The front bearing of our servo motor locates the shaft, so its outer ring must never shift. I need the part that clamps it from inside.

Take the ring's rear face as z = 0, with z toward the rotor. The ring is 80 mm outside and about 69 mm inside at that face, and sits in an 80 mm bore. The shield's aluminium hub ends at z = 2.7; tolerances can make that 2.6 to 2.9. The hub face is 98 mm across, with six bosses out to radius 66.4. Six M5 screws come through the bosses on a 120 mm circle, and their tips reach z = 10.5.

A 48 mm shaft turns inside at 3,000 rpm. It grows to 55 mm at z = 13, and the winding starts at z = 15. Clamp with at least 3 kN at any tolerance, up to 100 °C. We build 800 a year.

A rigid cap would either miss the ring or miss the hub, because their distance varies by 0.3 mm. This one is a spring: its nose is 3.05 mm long, so it touches the ring first, and the screws then bend the 5 mm flange by 0.15 to 0.45 mm until it seats on the hub. I estimate 4.5 to 15 kN from that, to be measured. But that is at 20 °C. At 100 °C the aluminium hub has outgrown the steel ring and nose by 0.015 mm, which takes 0.5 kN and leaves about 4 kN at the least. That is why the nose isn't an even 3 mm: its least clamp would drop to about 2.5 kN, 0.5 kN short of the need.

Tempered 42CrMo4 takes the bending and springs back. It also holds the M5 threads in 5 mm of thickness, so no nuts are needed where no spanner reaches.

The nose is 79.9 mm outside, to enter the shield's 80 mm bore, and 70 mm inside, to press only on the outer ring. The flange is 134 mm across, just enough to cover the bosses. A 49 mm bore clears the shaft by 0.5 mm all round. The back lies at z = 8.05, well short of collar and winding. All of it is round but the six holes, so it is turned from bar and drilled in a jig.

The part in FreeCAD (millimetres):

```python
"""Bearing cap."""

import FreeCAD as App
import Part
from FreeCAD import Vector

EDGE = 0.5
RIB_PAIRS = 6
CAP_CIRCLE = 120
FRONT_BEARING = (40, 80, 18, 52.6)
CAP_D, CAP_T, CAP_BORE, CAP_NOSE, CAP_NOSE_BORE, CAP_PLAY = 134, 5, 49, 3.05, 70, 0.1  # the hub ends at 2.7, so the cap springs 0.35 to seat on it


def half_section(points):
    """A section to revolve about z, from (radius, z) corners."""
    corners = [Vector(r, 0, z) for r, z in points]
    return Part.Face(Part.makePolygon(corners + corners[:1]))


def bearing_cap_section():
    nose, back = (FRONT_BEARING[1] - CAP_PLAY) / 2, CAP_NOSE + CAP_T
    return [(CAP_NOSE_BORE / 2, 0), (nose - EDGE, 0), (nose, EDGE), (nose, CAP_NOSE), (CAP_D / 2, CAP_NOSE), (CAP_D / 2, back - EDGE),
            (CAP_D / 2 - EDGE, back), (CAP_BORE / 2, back), (CAP_BORE / 2, CAP_NOSE), (CAP_NOSE_BORE / 2, CAP_NOSE)]


cap = half_section(bearing_cap_section()).revolve(Vector(0, 0, 0), Vector(0, 0, 1), 360)
hole = Part.makeCylinder(5 / 2, CAP_NOSE + CAP_T + 2, Vector(CAP_CIRCLE / 2, 0, -1))
holes = [hole.rotated(Vector(0, 0, 0), Vector(0, 0, 1), i * 360 / RIB_PAIRS) for i in range(RIB_PAIRS)]
cap = cap.cut(holes)

result = cap
Part.show(result)
```
